A screw lifts and lowers a piston inside a sealed float, and something has to stop the piston from turning with the screw. That is this part's job.

- It stands parallel to the screw, 30 mm from its axis.
- Bottom: a 6 mm hole, 6 mm deep, in the hull's floor.
- Top: a 6 mm hole through a 6 mm bridge, whose underside is 145 mm over the floor. Posts set that distance; this part must not.
- A plastic crosshead, 6 mm thick with a slot 8.2 mm wide, slides on it between 41 and 122 mm over the floor.
- The screw's torque reaches 2.8 N m at the drive's peak.
- Dry, greased interior; six pieces a year.

Torque over lever gives the side load: 2.8 N m / 30 mm = 93 N. The worst place is mid-span, which the crosshead passes. An 8 mm rod on a 145 mm span sees 93 x 145 / 4 = 3,370 N mm there, or 67 MPa, and bends about 0.15 mm. That is comfortable in 303 stainless, and bright bar already has a surface that acetal can slide on.

So the rod stays as drawn, 8 mm, and only its ends are turned. Each has a pin of 5.97 mm, 5 mm long, that slips into its hole. The length between the shoulders is 144.8 mm, 0.2 mm short of the gap, so the bridge sits on its posts and never on the rod. The shoulders trap the rod, and it needs no screw. Small chamfers help the pins find their holes when the bridge is lowered.

The model, in FreeCAD:

```python
"""Guide rod."""

import FreeCAD as App
import Part
from FreeCAD import Vector

SLIP_PLAY = 0.03  # off the pin's diameter, an easy slip fit
FLOOR_Z = -88  # the hull's floor; heights named _Z count from the centre of the float, the rod's own from its lower shoulder
GUIDE_D = 8
GUIDE_END_D = 6
GUIDE_END_H = 5
POST_H = 71
CHASSIS_Z = FLOOR_Z + POST_H
CHASSIS_T = 3
DECK_Z = CHASSIS_Z + CHASSIS_T
BRIDGE_Z = DECK_Z + POST_H
GUIDE_LENGTH = BRIDGE_Z - FLOOR_Z - 0.2  # between its shoulders


def rims(shape, *places):
    """The circular edges about the axis at each (diameter, height)."""
    return [e for e in shape.Edges if isinstance(e.Curve, Part.Circle)
            and any(abs(2 * e.Curve.Radius - d) < 0.005 and (e.Curve.Center - Vector(0, 0, z)).Length < 0.005 for d, z in places)]


length, end_d = GUIDE_LENGTH, GUIDE_END_D - SLIP_PLAY
rod = Part.makeCylinder(GUIDE_D / 2, length)
pin = Part.makeCylinder(end_d / 2, length + 2 * GUIDE_END_H, Vector(0, 0, -GUIDE_END_H))
rod = rod.fuse(pin).removeSplitter()
rod = rod.makeChamfer(0.4, rims(rod, (end_d, -GUIDE_END_H), (end_d, length + GUIDE_END_H), (GUIDE_D, 0), (GUIDE_D, length)))

result = rod
Part.show(result)
```
